- Upper plate of a folding two-blade propeller hub. It holds the top ends of the two screws on which the blades swing.
- Datum: the top face of the hub's 30 mm square block, on the rotor's axis.
- Four M4 screws pass down through the cap into the motor, on a 20 mm square.
- Blade screws: 8 mm shoulders, 36 mm to each side of the axis. Each shoulder is 20 mm long and stands on a seat 15 mm below the datum. Its top 2 mm are relieved to 7.5 mm.
- A 40 mm plastic washer lies under the cap at each blade.
- Each blade pulls outward with 2.9 kN at 3,800 rpm, shared about equally between the hub below and this cap.
- Rain and detergent; 600 a year.

Half of a blade's pull, 1.45 kN, reaches the cap at each end, and the two ends balance through the plate. It is a flat link in tension, milled from 7075 bar.

The shoulder fixes the thickness: 20 mm less the 15 mm below the datum leaves 5 mm, so the screw's head closes on the cap without squeezing the blade. Because of the relief only 3 mm of the shoulder bears, which gives 1,450 / (8 × 3) = 60 MPa.

The outline is a slot shape, 110 × 30 mm. The least metal, 21 × 5 mm, remains between and beside the M4 holes, at 14 MPa. Beyond the hole there are 15 mm to the end.

The two blade holes are reamed, since they set where the blades swing. The four M4 holes have 0.5 mm of clearance.

The part in build123d (millimetres):

```python
"""Hub cap."""

from build123d import *

CLEAR = {3: 3.4, 4: 4.5, 5: 5.5, 6: 6.6}  # clearance holes for M3 to M6 screws
HUB_W = 30
HUB_CAP_T = 5
HUB_SCREWS = [(x, y) for x in (-10, 10) for y in (-10, 10)]
BLADE_AT = 36
BLADE_PIN_D = 8
ROOT_D = 40
UP = Rot(0, 0, 0)
HANGING = (Align.CENTER, Align.CENTER, Align.MAX)


def drill(places, d, depth):
    with Locations(*places):
        Cylinder(d / 2, depth, align=HANGING, mode=Mode.SUBTRACT)


def on(points, z, way=UP):
    return [Pos(x, y, z) * way for x, y in points]


def hub_outline():
    with BuildSketch(mode=Mode.PRIVATE) as face:
        SlotOverall(2 * BLADE_AT + ROOT_D - 2, HUB_W)
    return face.sketch


with BuildPart() as cap:
    extrude(hub_outline(), HUB_CAP_T)
    drill(on(HUB_SCREWS, HUB_CAP_T), CLEAR[4], HUB_CAP_T)
    drill(on([(-BLADE_AT, 0), (BLADE_AT, 0)], HUB_CAP_T), BLADE_PIN_D + 0.1, HUB_CAP_T)

result = cap.part
```
